The rear of an industrial arm's cast base has an opening, 104 mm wide and 124 high with 8 mm corners, closed by a steel connector plate of 130 × 150 × 4.76 mm with 10 mm corners, and this part keeps dust and wiping water out between them. Both faces are flat. From the middle of the opening, six M4 screws stand at x = ±58.5 and y = 0 and ±62; the plate comes off for service and must go back on with the same seal, on 1,000 arms a year.

Two flat faces and a stiff plate need only a flat seal. NBR stands oily hands and cleaning, and springs back after the plate has been off. I cut it from 1 mm sheet with a steel-rule die, and the screws squeeze it to 0.8 mm.

It covers the whole land between opening and plate edge: 130 × 150 mm outside, 104 × 124 mm inside, so the band is 13 mm wide all round. That width matters at the sides, where the screws pass through it. Their 4.5 mm holes leave 4.25 mm of rubber inside and outside, so the seal runs unbroken past each screw, and the screws themselves hold the gasket in place.

The inner corners have a 6 mm radius, a little tighter than the opening's, so no rubber hangs into it.

CAD program (build123d, mm):

```python
"""Connector gasket."""

from build123d import *

RUBBER = 1.0
CLEAR = {3: 3.4, 4: 4.5, 5: 5.5, 6: 6.6, 8: 9.0}
PANEL_OPENING = (104, 124)
PANEL = (130, 150, 4.76)
PANEL_SCREWS = [(x, y) for x in (-58.5, 58.5) for y in (-62, 0, 62)]
size = PANEL
corner = 10
screws = PANEL_SCREWS
opening = PANEL_OPENING

with BuildPart() as plate:
    with BuildSketch():
        RectangleRounded(*size[:2], corner)
        if opening:
            RectangleRounded(*opening, corner - 4, mode=Mode.SUBTRACT)
        with Locations(*screws):
            Circle(CLEAR[4] / 2, mode=Mode.SUBTRACT)
    extrude(amount=RUBBER if opening else size[2])

result = plate.part
```
